Upper support for the two folding blades of a drone's propeller.
- Each blade turns on a steel bush. The bushes stand 30 mm either side of the shaft's axis, with their lower ends in the hub.
- Their upper ends are 9.97 mm in diameter, with a 0.5 mm chamfer round the top, and rise 2 mm above the hub's middle block, which is 28 x 18 mm.
- An M6 button-head screw threads into each bush from above and must clamp this part onto the bush's end.
- A wave spring, 10.2 mm in inside and 18 mm in outside diameter, lies round each bush and pushes up with 150 N.
- At 4,300 rpm each blade pulls outward with up to 3 kN. A little over half of that, 1.6 kN, comes to this end of the bush.
- It spins, so mass and symmetry count. Outdoors, in pesticide mist.
- 1,800 a year.

The two blades pull in opposite directions, so the simplest support is a straight tie between the bushes. It is 18 mm wide with round ends, which just covers the springs, and 5 mm thick.

Under each end a 10 mm seat, 2 mm deep, fits over the bush. The bush's side takes the pull, on the 1.5 mm below its chamfer: 1,600 N on 10 x 1.5 mm is 107 MPa. The screw passes a 6.6 mm hole and only clamps. The 3 mm left above the seat is what it clamps on.

Two slots, 14 x 8 mm, take out mass. Their outer ends uncover up to 1 mm of the springs' 3.9 mm wide rings; the rest still bears. Beside them 10 x 5 mm remains, at 32 MPa of plain tension. The pull enters 1.75 mm below mid-thickness, though, and if nothing else held the strap flat, that would add 67 MPa of bending. The sum, 99 MPa, is well under the alloy's yield of 276 MPa. There is also a 6.6 mm hole in the middle.

The outline is laser cut from 6061-T6. The holes and seats are cut on the mill, because their spacing places the blades.

CAD program (FreeCAD, mm):

```python
"""Hub strap."""

import FreeCAD as App
import Part
from FreeCAD import Vector

M6_CLEAR = 6.6
BLADE_BOLT_R = 30
BUSH_D = 10
BUSH_SPIGOT = 2
STRAP_T = 5
STRAP_W = 18


def slot(x, spacing, width):
    a, b, r = x - spacing / 2, x + spacing / 2, width / 2
    edges = [
        Part.LineSegment(Vector(a, -r, 0), Vector(b, -r, 0)).toShape(),
        Part.Arc(Vector(b, -r, 0), Vector(b + r, 0, 0), Vector(b, r, 0)).toShape(),
        Part.LineSegment(Vector(b, r, 0), Vector(a, r, 0)).toShape(),
        Part.Arc(Vector(a, r, 0), Vector(a - r, 0, 0), Vector(a, -r, 0)).toShape(),
    ]
    return Part.Face(Part.Wire(edges)).extrude(Vector(0, 0, STRAP_T))


def bore(x, d, depth):
    return Part.makeCylinder(d / 2, depth, Vector(x, 0, 0))


strap = slot(0, 2 * BLADE_BOLT_R, STRAP_W)
for x in (BLADE_BOLT_R / 2, -BLADE_BOLT_R / 2):
    strap = strap.cut(slot(x, 14 - 8, 8))
for x in (-BLADE_BOLT_R, 0, BLADE_BOLT_R):
    strap = strap.cut(bore(x, M6_CLEAR, STRAP_T))
for side in (-1, 1):
    strap = strap.cut(bore(side * BLADE_BOLT_R, BUSH_D, BUSH_SPIGOT))

result = strap
Part.show(result)
```
